We need the left half of a saw blade guard that rides up on the wood. It closes on the blade's mid-plane against a right half.

Measure from the bolt that carries the guard on the riving knife. This is an M8 carriage bolt with an 8 mm square neck, and the knife is 2.5 mm thick. The 315 mm blade's centre lies 140 mm in front and 171.5 mm below; its teeth are 3.2 mm wide. The table can be up to 114 mm below, and boards are up to 85 mm high.

A 32 mm extraction hose goes on top, 108 mm in front of the bolt. A clear side plate is held by three 4.2 mm self-tapping screws. They sit 35, 175 and 300 mm in front, at heights of +4, +7 and −57 mm. Chips strike the inside all day. 200 a year.

Only 200 halves a year must carry the mould's cost, so the mould has to stay simple. Every hollow and boss faces the mid-plane, so the tool opens straight without slides. All have draft except the knife's recess and the side plate's screw holes. The material is ABS, with walls of about 3 mm.

The shell is an arch over the blade, open below. It is 20 mm deep, which leaves about 15 mm beside the teeth. In front, a narrower beak has a ramp of about 41 degrees, taller than an 85 mm board, so the board itself lifts the guard.

At the bolt, a recess 1.3 mm deep takes half the knife, and a square hole, drafted from 9 to 8.5 mm, keeps the bolt from turning. Two M5 screws, at nose and beak, close the halves. Half of the hose spigot is moulded on, 32 mm outside and 26 mm inside. Three bosses have 3.2 mm holes for the side plate's screws. The steep shut-offs and sharp corners still need easing with the mould maker.

CAD program (OpenSCAD, mm):

```openscad
// Left guard.
//
// The origin lies on the blade's mid-plane, 480 mm in front of the guard's bolt and 104 mm below it.
// +y points to the back, +z up.

$fn = 96;
eps = 0.01;

KNIFE_T = 2.5;
GUARD_AT = [480, 104];
NOSE_AT = [141, 17];
BEAK_AT = [32, 106];
GUARD_W = 40;
BEAK_W = 26;
PORT_Y = 372;
WINDOW_SCREWS = [[445, 108], [305, 111], [180, 47]];
CLEAR = 5.5;  // M5

// Points of the arc from a through b to c, without c itself.
function arc(a, b, c) =
    let (
        u = b - a,
        v = c - a,
        o = a + [v.y * (u * u) - u.y * (v * v), u.x * (v * v) - v.x * (u * u)] / (2 * cross(u, v)),
        r = norm(a - o),
        start = atan2(a.y - o.y, a.x - o.x),
        sweep = 2 * atan2(cross(b - a, c - b), (b - a) * (c - b))
    )
    [for (i = [0 : $fn - 1]) let (t = start + sweep * i / $fn) o + r * [cos(t), sin(t)]];

// Points that round the corner b between a and c.
function fillet(a, b, c, r) =
    let (
        u = (a - b) / norm(a - b),
        v = (c - b) / norm(c - b),
        w = (u + v) / norm(u + v),
        half = acos(u * v) / 2,
        t = r / tan(half)
    )
    concat(arc(b + t * u, b + (r / sin(half) - r) * w, b + t * v), [b + t * v]);

function rect(centre, w, h) =
    [for (s = [[-1, -1], [1, -1], [1, 1], [-1, 1]]) centre + [s.x * w, s.y * h] / 2];

// Moves the sides of a counterclockwise outline inwards by d, with sharp corners.
function inset(points, d) =
    let (n = len(points))
    [for (i = [0 : n - 1])
        let (
            p = points[i],
            u = p - points[(i + n - 1) % n],
            v = points[(i + 1) % n] - p,
            nu = [-u.y, u.x] / norm(u),
            nv = [-v.y, v.x] / norm(v)
        )
        p + d * (nu + nv) / (1 + nu * nv)];

// An outline in y and z, drawn along +x from x to height; it has its nominal size at x = 0.
module tapered(points, height, taper, x = 0) {
    n = len(points);
    rotate([90, 0, 90])
        polyhedron(
            points = [for (h = [x, height]) for (p = inset(points, h * tan(taper))) [p.x, p.y, h]],
            faces = concat(
                [[for (i = [0 : n - 1]) i]],
                [[for (i = [n - 1 : -1 : 0]) i + n]],
                [for (i = [0 : n - 1]) [i, i + n, (i + 1) % n + n]],
                [for (i = [0 : n - 1]) [i, (i + 1) % n + n, (i + 1) % n]]
            )
        );
}

// A cone along +x, with its base at x.
module cone(centre, r1, r2, height, x = 0) {
    rotate([90, 0, 90])
        translate([centre.x, centre.y, x])
            cylinder(r1 = r1, r2 = r2, h = height);
}

// The arch over the blade.
arch_outline = concat(
    arc([486, 119], [373, 144], [128, 28]),
    arc([128, 28], [NOSE_AT.x, 0], [154, 6]),
    arc([154, 6], [310, 103], [476, 89]),
    arc([476, 89], [496, 100], [486, 119])
);

// The beak that rides up on the work: its ramp runs on under the arch's nose.
beak_outline = concat(
    fillet([245, 108], [-4, 121], [132, 2], 10),
    [[132, 2], [143, 2], [215, 80], [245, 108]]
);

mouth = concat(
    arc([452, 104], [310, 118], [165, 36]),
    [[165, 36], [165, -5], [452, 60]]
);

module guard_outside() {
    intersection() {
        translate([0, PORT_Y, 140]) cylinder(d = 32, h = 26 + eps);
        tapered(rect([PORT_Y, 148], 40, 36), GUARD_W, 1);
    }
    tapered(arch_outline, GUARD_W / 2, 1);
    tapered(beak_outline, BEAK_W / 2, 1);
}

module make_right_guard(wall = 3) {
    difference() {
        union() {
            difference() {
                guard_outside();
                tapered(inset(arch_outline, wall), GUARD_W / 2 - wall, 1, x = -eps);
                tapered(mouth, GUARD_W / 2 - wall, 1, x = -eps);
                tapered(inset(beak_outline, wall), BEAK_W / 2 - wall, 1, x = -eps);
                translate([0, PORT_Y, 130]) cylinder(d = 26, h = 36 + 2 * eps);
            }
            cone(NOSE_AT, CLEAR / 2 + 2.5, CLEAR / 2 + 2.8, GUARD_W / 2 - 1);
            cone(BEAK_AT, CLEAR / 2 + 2.5, CLEAR / 2 + 2.8, BEAK_W / 2 - 1);
            cone(GUARD_AT, 9, 9.3, GUARD_W / 2 - 1);
            for (centre = WINDOW_SCREWS)
                cone(centre, 4, 4.2, GUARD_W / 2 - 11, x = 10);
        }

        cone(NOSE_AT, CLEAR / 2 + 0.25, CLEAR / 2, GUARD_W / 2 + 2 * eps, x = -eps);
        cone(BEAK_AT, CLEAR / 2 + 0.25, CLEAR / 2, BEAK_W / 2 + 2 * eps, x = -eps);

        // for the square neck of a DIN 603 bolt
        tapered(rect(GUARD_AT, 9, 9), GUARD_W / 2 + eps, 0.7, x = -eps);

        // the wing nut clamps the halves on the knife, at the height of the work
        translate([-eps, 450, 80]) cube([KNIFE_T / 2 + 0.05 + eps, 50, 60]);

        for (centre = WINDOW_SCREWS)
            cone(centre, 3.2 / 2, 3.2 / 2, GUARD_W / 2 + 2 * eps, x = -eps);
    }
}

mirror([1, 0, 0]) make_right_guard();
```
